- Fitted to the motor of a toy car, it turns a larger gear at up to 1,700 rpm, without grease.
- All distances are from the motor's face. The shaft is plain, 2 mm across, and ends at 8 mm. A fixed boss, 6 mm across, ends at 1.2 mm and must not be rubbed. Up to 2.5 mm the surrounding opening is only 7 mm wide, and its floor lies 3 mm below the shaft's axis. A road wheel begins at 16 mm.
- Mating gear: acetal, 50 teeth, module 0.5, 20°, shift −0.3, tip diameter 25.7 mm. Its teeth are 2 mm wide with their middle at 8.1 mm, and float 0.4 mm each way. Centres are 14.8 to 14.9 mm.
- The stalled motor gives 0.8 N mm.
- A child pushes the part on by hand, without a gauge.
- 30,000 a year.

The centres leave room for 9 teeth beside the gear's 50. So few teeth are undercut, so I shift the profile by +0.3, which matches the gear's −0.3 and thickens the roots. The tip diameter is 5.7 mm, which clears the floor of the opening by 0.15 mm.

Nylon is tough in small teeth and wears well against acetal. The part is injection-moulded.

The gear's teeth wander between 6.7 and 9.5 mm from the motor. A pinion 10 mm long, from 1.8 to 11.8 mm, always covers them.

Its place sets itself: the bore is 6.2 mm deep and ends on a 1 mm web. The shaft stops there, which leaves 0.6 mm to the boss. Most of the bore is a 2.05 mm guide; only the last 1.5 mm is tight, at 1.94 ± 0.032 mm, so that a hand can press it home. Nylon relaxes, so the grip at the loose end of the band should be tested after ageing.

Beyond the web the outer end is cored out, which keeps the wall even.

The part in CadQuery (millimetres):

```python
"""Pinion. z = 0 is its end next to the motor, 1.8 mm from the motor's face; +z points away from the motor."""

from math import acos, cos, pi, radians, sin, tan
import cadquery as cq

LEAD_IN = 0.3  # chamfer at the bore's mouth
GUIDE_BORE, PRESS_BORE, BORE_RAMP = 2.05, 1.94, 0.2  # the pinion slides onto the shaft, and grips by a short tight land
PINION_GRIP = 1.5
MODULE, PRESSURE_ANGLE = 0.5, 20
PINION_TEETH = 9
SHIFT = 0.3  # plus on the pinion, minus on the gear
THINNING = 0.07  # off each tooth, for backlash
ROOT_ROUND = 0.15  # height of the arc between two teeth
PINION_D, PINION_L = 5.7, 10
PINION_GAP = 0.6  # to the motor's boss
PINION_WEB = 1  # across its bore: the shaft's end stops on it
BOSS_H = 1.2
SHAFT_OUT = 8


def polar(radius, angle):
    return radius * cos(angle), radius * sin(angle)


def push_bore(mouth, length, land_at, land):
    """Half section of a bore from z = mouth upward: a lead-in, a guide, and the tight land."""
    guide, tight, end = GUIDE_BORE / 2, PRESS_BORE / 2, land_at + land
    points = [(0, 0), (guide + LEAD_IN, 0), (guide, LEAD_IN), (guide, land_at - BORE_RAMP), (tight, land_at), (tight, end)]
    if end + BORE_RAMP < length:
        points += [(guide, end + BORE_RAMP), (guide, length)]
    return cq.Workplane("XZ").polyline([(r, mouth + z) for r, z in [*points, (0, length)]]).close()


def toothed(teeth, shift, diameter):
    """Involute outline, with a tooth on +x."""
    alpha, pitch = radians(PRESSURE_ANGLE), MODULE * teeth / 2
    base, root, tip, step = pitch * cos(alpha), pitch - MODULE * (1.25 - shift), diameter / 2, 2 * pi / teeth
    thick = MODULE * (pi / 2 + 2 * shift * tan(alpha)) - THINNING

    def half(r):
        a = acos(min(base / r, 1))
        return thick / (2 * pitch) + tan(alpha) - alpha - (tan(a) - a)

    foot = root + ROOT_ROUND
    radii = [base + (tip - base) * f for f in (0, 0.15, 0.4, 0.7, 1)]
    outline = cq.Workplane("XY").moveTo(*polar(foot, -half(base)))
    for k in range(teeth):
        mid = k * step
        outline = (
            outline.lineTo(*polar(base, mid - half(base)))
            .spline([polar(r, mid - half(r)) for r in radii[1:]], includeCurrent=True)
            .threePointArc(polar(tip, mid), polar(tip, mid + half(tip)))
            .spline([polar(r, mid + half(r)) for r in radii[-2::-1]], includeCurrent=True)
            .lineTo(*polar(foot, mid + half(base)))
            .threePointArc(polar(root, mid + step / 2), polar(foot, mid + step - half(base)))
        )
    return outline.close()


PINION_DEPTH = SHAFT_OUT - BOSS_H - PINION_GAP

teeth = toothed(PINION_TEETH, SHIFT, PINION_D).extrude(PINION_L)
bore = push_bore(0, PINION_DEPTH, PINION_DEPTH - PINION_GRIP, PINION_GRIP).revolve(360, (0, 0), (0, 1))
# cored from the outer end, for an even wall
core = cq.Workplane("XY", origin=(0, 0, PINION_DEPTH + PINION_WEB)).circle(PRESS_BORE / 2).extrude(PINION_L)

result = teeth.cut(bore).cut(core)
```
